Two of the six objective seats on a microscope's revolving nosepiece are delivered empty, and each needs a closure that keeps out dust and spills and also blocks the arc light if that seat is turned into the beam. The seat has a female RMS thread, 20.32 mm × 0.706 mm, for which the standard allows at most 5 mm of male thread below the face; the face lies about 1 mm deep in a recess 27 mm across, and the next seat, 30 mm away, may hold an objective 26 mm in diameter. Users remove the closure by hand when they add an objective, wipe it with 70% ethanol, and the yearly need is 800.

An empty seat has to be sealed and dark, yet free for an objective within seconds. A solid screw cap does this: with no hole through it, neither water nor arc light can pass.

The male RMS thread is 4.5 mm long, inside the 5 mm allowed, with a relief under the head so that the shoulder seats flat. The head is 24 mm across. It covers the thread by (24 − 20.32) / 2 = 1.8 mm all round, clears the recess by 1.5 mm, and leaves 30 − 12 − 13 = 5 mm to a neighbouring objective. It is 5 mm thick, so about 4 mm stands out of the recess for the fingers, and no tool is needed.

The cap is round with a fine thread, which suits turning from bar. Aluminium is enough for a part without load, and is anodised against ethanol.

CAD program (OpenSCAD, mm):

```openscad
// Nosepiece cap.

$fn = 96;

RMS = 20.32;
RMS_PITCH = 0.706;
THREAD_LENGTH = 4.5;
core = RMS - 1.4 * RMS_PITCH;

// A profile of [diameter, z] revolved about z.
module turned(profile) {
    rotate_extrude()
        polygon([for (p = profile) [p[0] / 2, p[1]]]);
}

// The thread is at its major diameter; it has a relief at its shoulder and a chamfer at its tip.
turned([
    [0, -THREAD_LENGTH],
    [core, -THREAD_LENGTH],
    [RMS, -THREAD_LENGTH + 0.7 * RMS_PITCH],
    [RMS, -1.6 * RMS_PITCH],
    [core, -1.6 * RMS_PITCH],
    [core, 0],
    [24, 0],
    [24, 4.5],
    [23, 5],
    [0, 5]
]);
```
